- Closes a small gearbox, clamps its motor and guides two upright shafts.
- Datum: the joint plane, and the drive shaft's axis at x = 0, y = 0.
- Case below: inside half-width 15 mm, with a round nose about the drive shaft. Bosses with 2.1 mm pilot holes at (18.5, 0) and (-42, ±18.5).
- Motor: axis along x in the joint plane, can 20 mm across with its upper flat at +7.5, from x = -34.5 to -59.5. Its 7.6 mm pinion spans x = -29.5 to -25.
- Drive shaft: 2 mm, turning at 375 rpm, top at +1.3, up to 5 N sideways.
- Fixed pin: 2 mm, at x = -15, top at +0.3. The gear on it ends at -1.6.
- A circuit board lies at +4.5 and needs support near (-5, ±9).
- Beyond 50 mm from the drive shaft the ceiling drops to about +8.6.
- Greased inside; the motor needs air.
- 200,000 a year.

A steel shaft turns directly in this lid, so I mould it in acetal and save a bush. The plate is 1.6 mm thick, with ears over the three bosses. A lip 1.2 mm deep, 0.15 mm clear of the case wall, centres it.

Two small bosses reach down to -1.2 mm, which leaves 0.4 mm over the gear. The drive shaft's bore is 2.1 mm and goes right through, for 2.8 mm of length. The pin's hole is 2.05 mm and blind.

A hood bears on the motor's flat, and its front wall stands 0.15 mm off the motor's face. Its roof is at +9.1 mm, too high for the low ceiling, so it stops at x = -47.7. The motor's last 11.8 mm stay in the air, and the mould's core reaches out through the open end without a side core. A lower tunnel gives the pinion 0.9 mm above. Two rests, 2.9 mm tall, carry the board.

CAD program (CadQuery, mm):

```python
"""Gearbox lid. The joint plane lies at z = 48.5 (MOTOR_Z), and the drive shaft's axis is Z."""

import math
import cadquery as cq

THIN_WALL = 1.6  # plate and hoods
RIB, STOUT_RIB = 1.0, 1.2  # at the tip; the stout ones stand behind no show face
DRAFT = 1.0
GEAR_PLAY, PIN_PLAY = 0.1, 0.05  # on the diameter, in the small bores that set a mesh
CLEARANCE_D = 2.9
MODULE = 0.6
PINION_TEETH = 10
OUTPUT_TEETH = 40
PINION_TIP_D = 7.6
GEAR_PIN_X = -MODULE * (PINION_TEETH + OUTPUT_TEETH) / 2
SHAFT_D = 2
COMPOUND_Z = 39
COMPOUND_LENGTH = 7.9
STACK_PLAY = 0.4
MOTOR_FLATS = 15
MOTOR_LENGTH = 25
MOTOR_X = -34.5
MOTOR_Z = 48.5
CASE_HALF_WIDTH = 15
MOTOR_PLAY = 0.15
LID_END_X, LID_EAR_D = -48, 7
LID_SCREW_OUT, LID_SCREW_X = CASE_HALF_WIDTH + 3.5, -42
LID_SCREWS = [(LID_SCREW_OUT, 0), (LID_SCREW_X, LID_SCREW_OUT), (LID_SCREW_X, -LID_SCREW_OUT)]
HOOD_WIDTH, TUNNEL_LENGTH, TUNNEL_WIDTH = 20.4, 13, 9.6
PIN_BOSS_D = 5
BOARD_Z = 53
BOARD_REST_X, BOARD_REST_Y = -5, 9


def draw_down(z, length, width, place, depth, radius=0):
    """A block with its top, of the given size, at z; its sides widen downwards by the draft."""
    widening = depth * math.tan(math.radians(DRAFT))
    plan = cq.Sketch().rect(length + 2 * widening, width + 2 * widening)
    if radius:
        plan = plan.vertices().fillet(radius + widening).reset()
    x, y = place
    return cq.Workplane("XY", origin=(x, y, z - depth)).placeSketch(plan).extrude(depth, taper=DRAFT)


def case_outline(z, grown, end_x):
    """The gear case seen from above: round at its nose, square behind the motor."""
    half = CASE_HALF_WIDTH + grown
    return (
        cq.Workplane("XY", origin=(0, 0, z))
        .moveTo(0, half)
        .lineTo(end_x, half)
        .lineTo(end_x, -half)
        .lineTo(0, -half)
        .threePointArc((half, 0), (0, half))
        .close()
    )


LID_TOP_Z = MOTOR_Z + THIN_WALL
HOOD_Z, TUNNEL_Z = MOTOR_Z + MOTOR_FLATS / 2, MOTOR_Z + PINION_TIP_D / 2 + 0.9
HOOD_AT, TUNNEL_AT = (MOTOR_X + MOTOR_PLAY - MOTOR_LENGTH / 2, 0), (MOTOR_X + 4, 0)

boss_z = COMPOUND_Z + COMPOUND_LENGTH + STACK_PLAY
lid = (
    case_outline(MOTOR_Z, THIN_WALL, LID_END_X)
    .extrude(THIN_WALL)
    .pushPoints(LID_SCREWS)
    .circle(LID_EAR_D / 2)
    .extrude(THIN_WALL)
    .pushPoints(LID_SCREWS)
    .circle(CLEARANCE_D / 2)
    .cutBlind(THIN_WALL)
)

# Hoods over the motor and its pinion; the motor's end stays open to the air
hood_length = MOTOR_X + MOTOR_PLAY + THIN_WALL - LID_END_X - 0.3
hood_place = (LID_END_X + 0.3 + hood_length / 2, 0)
lid = (
    lid.union(draw_down(HOOD_Z + THIN_WALL, hood_length, HOOD_WIDTH + 2 * THIN_WALL, hood_place, HOOD_Z - MOTOR_Z, 1))
    .union(draw_down(TUNNEL_Z + THIN_WALL, TUNNEL_LENGTH + 2 * THIN_WALL, TUNNEL_WIDTH + 2 * THIN_WALL, TUNNEL_AT, TUNNEL_Z - MOTOR_Z, 1))
    # The hollows in the lid over the motor and its pinion
    .cut(draw_down(HOOD_Z, MOTOR_LENGTH, HOOD_WIDTH, HOOD_AT, HOOD_Z - MOTOR_Z))
    .cut(draw_down(TUNNEL_Z, TUNNEL_LENGTH, TUNNEL_WIDTH, TUNNEL_AT, TUNNEL_Z - MOTOR_Z))
)

# Lip that centres it in the case
lip = case_outline(MOTOR_Z, -0.15, MOTOR_X + 3).extrude(-1.2)
lip = lip.cut(case_outline(MOTOR_Z, -0.15 - RIB, MOTOR_X + 3).extrude(-1.2))
lid = lid.union(lip)

# Bearings of the drive shaft and the gear pin
boss_height = MOTOR_Z - boss_z
boss_root_r = PIN_BOSS_D / 2 + boss_height * math.tan(math.radians(DRAFT))
for x, bore_d, bore_top_z in [
    (0, SHAFT_D + GEAR_PLAY, LID_TOP_Z),
    (GEAR_PIN_X, SHAFT_D + PIN_PLAY, LID_TOP_Z - RIB),
]:
    boss = cq.Solid.makeCone(PIN_BOSS_D / 2, boss_root_r, boss_height, cq.Vector(x, 0, boss_z))
    bore = cq.Workplane("XY", origin=(x, 0, boss_z)).circle(bore_d / 2).extrude(bore_top_z - boss_z)
    lid = lid.union(cq.Workplane(obj=boss)).cut(bore)

# Rests for the board
for side in (1, -1):
    lid = lid.union(draw_down(BOARD_Z, 5, STOUT_RIB, (BOARD_REST_X, side * BOARD_REST_Y), BOARD_Z - LID_TOP_Z))

result = lid
```
